This is the underside cover of a robot's right foot. It hides the drive and carries a stick-on rubber touch strip under its rounded lower edge, all round. The strip hangs to 11 above the floor at toe and heel, and to 14 midway. Positions are from the foot's middle on the axle line; heights are from the floor.

- The dome above ends in a flat rim 52 high, 306 wide, from 275 ahead to 335 behind.
- Four M4 pillars end 25 high: 79 to each side at 222 ahead, 84 to each side at 232 behind.
- Castors 50 long and 36 wide pass through at 36 outward, 225 ahead, and at 62 outward, 260 behind.
- The wheel with its fork, 72 wide and centred 6 inward, dips through from 65 ahead to 65 behind. Further back the fork stays just above 25.
- A gearbox dips through from 35 to 90 outward, 40 each way of the axle.
- The strip's 3 mm lead enters 124 inward, 70 ahead.

The robot can push with up to 88 N against the strip. It must come off for service. 200 a year, all sizes in mm.

A shallow pan of this size, at 200 a year, suits vacuum-formed ABS with a routed rim and windows. The sheet is 3 mm thick and the pan 30 mm deep, so its floor lies from 22 to 25 mm high and rests on the four pillars. The flanks lean inward all round. That lets it leave the tool. Their rounded turn into the floor, from about 26 down to 22 mm high, gives the touch strip a smooth, continuous seat.

The rim is trimmed to leave a 1 mm seam under the dome. Four 4.5 mm holes take the screws from below, so the sole comes off alone.

The castor windows are 41 x 56 mm, about 3 mm clear all round. The fork's window is 82 x 178 mm and reaches 100 mm behind the axle, since the fork stays low there. It runs into a 76 x 92 mm window for the gearbox. An 8 mm hole passes the strip's lead.

The part in build123d (millimetres):

```python
"""Right sole."""

import functools
import math
from build123d import *

CLEAR = {3: 3.4, 4: 4.5, 5: 5.5, 6: 6.6, 8: 9}  # clearance holes
WALL = 3
SEAM = 1
FOOT_POWERS = (2.5, 2.8)
FOOT_RIM = (0, 153, -275, 335, -70)
SOLE_DEPTH = 30
SOLE = (FOOT_RIM, (14, 152, -274, 334, -70), (SOLE_DEPTH, 148, -270, 331, -70), (SOLE_DEPTH, 134, -257, 320, -70))
CASTOR_D = 50
CASTORS = {"toe": (36, -225), "heel": (62, 260)}  # in the foot's outer corners, for a push of 100 N on the head from any side
SOLE_SCREWS = [(s * x, y) for x, y in ((79, -222), (84, 232)) for s in (1, -1)]
SOLE_WINDOWS = ((-6, 11, 82, 178), (60, 0, 76, 92))  # wheel and gearbox drop through them: place, width, length
CASTOR_WINDOW = (41, CASTOR_D + 6, 14)
EDGE_LEAD = (-124, -70)
EDGE_HOLE = 8


def blend(rows, t):
    while len(rows) > 1:
        rows = [[p + (q - p) * t for p, q in zip(a, b)] for a, b in zip(rows, rows[1:])]
    return rows[0]


def rim_point(row, powers, turn):
    height, half, low, high, mid = row
    c, s = math.cos(turn), math.sin(turn)
    r = (abs(c) ** powers[s > 0] + abs(s) ** powers[s > 0]) ** (-1 / powers[s > 0])
    return Vector(half * r * c, mid + (high - mid if s > 0 else mid - low) * r * s, height)


TURNS = [math.tau * (k + 0.5) / 64 for k in range(64)]


def ring(points):
    return Wire([Edge.make_spline(points, periodic=True, parameters=list(range(len(points) + 1)))])


def section(rows, powers, t, wall):
    """Points round the skin at t between rim (0) and crown (1), moved in by wall."""
    here, below, above = (blend(rows, t + d) for d in (0, -1e-4, 1e-4))
    points = []
    for turn in TURNS:
        along = rim_point(here, powers, turn + 1e-4) - rim_point(here, powers, turn - 1e-4)
        up = rim_point(above, powers, turn) - rim_point(below, powers, turn)
        point = rim_point(here, powers, turn) - along.cross(up).normalized() * wall
        points.append(Vector(point.X, point.Y, {0: 0, 1: here[0] - wall}.get(t, point.Z)))
    return points


@functools.cache
def dome(rows, powers, wall=0):
    """The solid under a skin, or with wall the room inside it; the rim lies on z = 0."""
    return Solid.make_loft([ring(section(rows, powers, k / 16, wall)) for k in range(17)])


def holes(spots, d, plane=Plane.XY, depth=None):
    with Locations(plane), Locations(*spots):
        Hole(d / 2, depth)


def rounded(size, plane=Plane.XY, grow=0):
    with BuildSketch(plane) as sketch:
        RectangleRounded(size[0] + 2 * grow, size[1] + 2 * grow, size[2] + grow)
    return sketch.sketch


def level(x, y, z=0):
    return Plane((x, y, z))


def sole_windows(s):
    """For the drive and the castors; a sole is formed upside down."""
    return [*[rounded((width, length, 8), level(-s * x, y)) for x, y, width, length in SOLE_WINDOWS], *[rounded(CASTOR_WINDOW, level(-s * x, y)) for x, y in CASTORS.values()]]


s = -1

with BuildPart() as shell:
    add(dome(SOLE, FOOT_POWERS))
    add(dome(SOLE, FOOT_POWERS, WALL), mode=Mode.SUBTRACT)
    split(bisect_by=level(0, 0, SEAM))
    for window in sole_windows(s):
        extrude(window, SOLE_DEPTH + 1, mode=Mode.SUBTRACT)
    holes(SOLE_SCREWS, CLEAR[4])
    holes([(-s * EDGE_LEAD[0], EDGE_LEAD[1])], EDGE_HOLE)

result = shell.part
```
